A steel worm swings one gripper finger through this gear segment. Measured from the finger's pivot at half stroke, with x towards the worm, the worm's axis is at 39 mm. It is single-start, right-hand, module 1, with 20 degree pressure angle, 8 mm pitch radius and 6.75 mm root radius, and a groove faces x. The finger swings 26 degrees either way; 27 degrees past the middle, on opening, a flat cover 26 mm above the pivot must stop it without loading the teeth. The cover has a pocket 10 mm wide and 2.5 mm deep, from 13 to 22 mm towards the worm. The 5.98 mm shaft has a 2.5 mm cross hole for a 12 mm pin, 15 degrees above x, removable for repair. Bush noses, 8.04 mm across, end 3.15 mm either side of the middle plane and must hold the part until the shaft arrives. The slot is 10 mm wide. Torque reaches 5 N m, in grease. Two sister parts have teeth a third of a pitch off and must not be confused with it. 400 are made yearly.

The centre distance leaves a 31 mm pitch radius, so the teeth belong to a 62-tooth wheel. A 52 degree swing uses nine; I cut eleven.

Phosphor bronze runs well on a steel worm. The face is 8 mm wide and throated at 7 mm radius round the worm's axis, 0.25 mm clear of its root. The flanks follow the worm's thread, so they bear across the face. At 5 N m the tangential force is 5 / 0.031 = 160 N. I mill the blank and finish the teeth with a small ball cutter, which needs no special hob.

Beyond the last tooth, a flat lug 26 mm from the pivot lands squarely on the cover. The last tooth's tip then stands 1 mm higher, in the cover's pocket.

The 13 mm hub has an 8.2 mm recess, 1 mm deep, on each side. The bush noses stand in these and carry the part before the shaft comes. An 8 mm round hole at 15 mm radius gives the cross pin room to be driven clear of the shaft. One dimple identifies the part.

The model, in build123d:

```python
"""Front sector."""

import math
from build123d import *

FRONT, RIGHT, LEFT = 270, 30, 150
SIDES = (FRONT, RIGHT, LEFT)
LEAD_IN = 0.3
DRIVE_R, DRIVE_Z = 39, 90.5
LEAN = 11  # inward, with the jaws closed
SWING = 52  # 38 of travel a jaw
STOP_SWING = SWING + 1  # where the sectors land on the cover
PIVOT_D = 6
HEAD_TOP = 116.5
MODULE, TEETH, SECTOR_TEETH, PRESSURE_ANGLE, BACKLASH = 1, 62, 11, 20, 0.12
WHEEL_R = MODULE * TEETH / 2
WORM_R = DRIVE_R - WHEEL_R
WORM_LEAD = math.pi * MODULE
TOOTH_ANGLE = 360 / TEETH
SECTOR_R, THROAT_R = WHEEL_R + 1.5 * MODULE, WORM_R - MODULE
SECTOR_W, HUB_D, HUB_BLEND, RIM_R, ARM_ANGLE = 8, 13, 3.2, 26, 22
HUB_RECESS_D, HUB_RECESS = 8.2, 1
LUG_ANGLE, LUG_ROOT, ARM_ROOT = 42, 1.6, 2.5
SECTOR_HOLE_R, SECTOR_HOLE_D = 15, 8
MESH_PHASE = {FRONT: 0, RIGHT: 1 / 3, LEFT: -1 / 3}  # in teeth: the thread climbs a third of its lead from finger to finger
MARK_R, MARK_ANGLE, MARK_D, MARK_DEPTH = 24, 8, 2, 0.4  # one, two and three dimples tell the sectors apart
CROSS_PIN_D = 2.5
CROSS_PIN_ANGLE = SWING / 2 - LEAN  # along the shaft's cross hole
TOP = (Align.CENTER, Align.CENTER, Align.MAX)


def polar(radius, angle):
    return radius * math.cos(math.radians(angle)), radius * math.sin(math.radians(angle))


def revolved(points):
    """A body of revolution about z, from (radius, z) corners."""
    with BuildPart() as body:
        with BuildSketch(Plane.XZ):
            Polygon(*points, align=None)
        revolve(axis=Axis.Z)
    return body.part


def blind_hole(d, depth, drill=None, run_out=0.0, point=140):
    """The room of a hole from z = 0 down, with the drill's run-out and point."""
    r, end = (drill or d) / 2, depth + run_out
    step = [(r, -depth), (r, -end)] if drill else []
    return revolved([(0, 0), (d / 2, 0), (d / 2, -depth), *step, (0, -end - r / math.tan(math.radians(point / 2)))])


def lead_in(d):
    return revolved([(0, 0), (d / 2 + LEAD_IN, 0), (d / 2 - LEAD_IN, -2 * LEAD_IN), (0, -2 * LEAD_IN)])


def cut(tool, plane, points=((0, 0),)):
    """Takes a hole's room out of the part that is being built."""
    add([plane * Pos(*point) * tool for point in points], mode=Mode.SUBTRACT)


def corners_near(sketch, points):
    return [sketch.vertices().sort_by_distance((*point, 0))[0] for point in points]


def gap_angles(side):
    return [(k - SECTOR_TEETH / 2 + MESH_PHASE[side]) * TOOTH_ANGLE for k in range(SECTOR_TEETH + 1)]


def stop_face(angle):
    """The point of a sector's lug that lies at this angle; the lug's face meets the cover flat."""
    return polar((HEAD_TOP - DRIVE_Z) / math.sin(math.radians(angle + STOP_SWING - SWING / 2)), angle)


def sector_blank(side):
    """At half stroke, x points to the worm and y upward."""
    low, *_, high = gap_angles(side)
    with BuildSketch() as face:
        Polygon((ARM_ROOT, 0), polar(RIM_R, -ARM_ANGLE), polar(RIM_R, low), polar(2 * WHEEL_R, low), polar(2 * WHEEL_R, high), stop_face(high), stop_face(LUG_ANGLE), align=None)
        Circle(SECTOR_R, mode=Mode.INTERSECT)
        Circle(HUB_D / 2)
        fillet(corners_near(face, [polar(HUB_D / 2, -ARM_ANGLE), polar(RIM_R, -ARM_ANGLE), polar(HUB_D / 2, ARM_ANGLE)]), HUB_BLEND)
        fillet(corners_near(face, [stop_face(high)]), LUG_ROOT)
    return face.sketch


def tooth_gap(z):
    """A gap's section at z across the face: the envelope of the worm's thread, as the wheel rolls on it."""
    rise, slope = WORM_LEAD / (2 * math.pi), math.tan(math.radians(PRESSURE_ANGLE))
    root = DRIVE_R - math.sqrt((WORM_R + 1.25 * MODULE) ** 2 - z ** 2)

    def flank(radius, s):
        x = radius
        for _ in range(12):  # along the path of contact, to this radius
            r = math.hypot(DRIVE_R - x, z)
            y = (WHEEL_R - x) / (s * slope * (DRIVE_R - x) / r + rise * z / r ** 2)
            x += radius - math.hypot(x, y)
        thread = s * (WORM_LEAD / 4 + BACKLASH / 2 + (WORM_R - r) * slope) + rise * math.atan2(z, DRIVE_R - x)
        return polar(radius, math.degrees(math.atan2(y, x) - (y - thread) / WHEEL_R))

    with BuildSketch(Plane.XY.offset(z)) as gap:
        with BuildLine():
            upper, lower = (Spline(*[flank(root + k * (SECTOR_R + 0.2 - root) / 4, s) for k in range(5)]) for s in (1, -1))
            Line(upper @ 0, lower @ 0)
            Line(upper @ 1, lower @ 1)
        make_face()
    return gap.sketch


def marks(side):
    return [polar(MARK_R, -k * MARK_ANGLE) for k in range(SIDES.index(side) + 1)]


side = FRONT

with BuildPart() as gap:
    loft([tooth_gap(k * SECTOR_W / 3.8) for k in range(-2, 3)])
with BuildPart() as wheel:
    extrude(sector_blank(side), SECTOR_W / 2, both=True)
    Torus(DRIVE_R, THROAT_R, rotation=(0, 0, 180), mode=Mode.SUBTRACT)
    add([Rot(0, 0, angle) * gap.part for angle in gap_angles(side)], mode=Mode.SUBTRACT)
    Cylinder(PIVOT_D / 2, SECTOR_W, mode=Mode.SUBTRACT)
    # The bushes' noses stand in the recesses, and hold the sector in line for its shaft
    for s in (-1, 1):
        face = Plane((0, 0, s * SECTOR_W / 2), z_dir=(0, 0, s))
        with Locations(face):
            Cylinder(HUB_RECESS_D / 2, HUB_RECESS, align=TOP, mode=Mode.SUBTRACT)
        cut(lead_in(HUB_RECESS_D), face)
        cut(lead_in(PIVOT_D), face.offset(-HUB_RECESS))
    # The cross pin is driven out into the round hole
    with Locations(polar(SECTOR_HOLE_R, CROSS_PIN_ANGLE)):
        Cylinder(SECTOR_HOLE_D / 2, SECTOR_W, mode=Mode.SUBTRACT)
    with Locations(Plane((0, 0, 0), z_dir=(*polar(1, CROSS_PIN_ANGLE), 0))):
        Cylinder(CROSS_PIN_D / 2, 2 * SECTOR_HOLE_R, mode=Mode.SUBTRACT)
    cut(blind_hole(MARK_D, MARK_DEPTH), Plane.XY.offset(SECTOR_W / 2), marks(side))

result = wheel.part
```
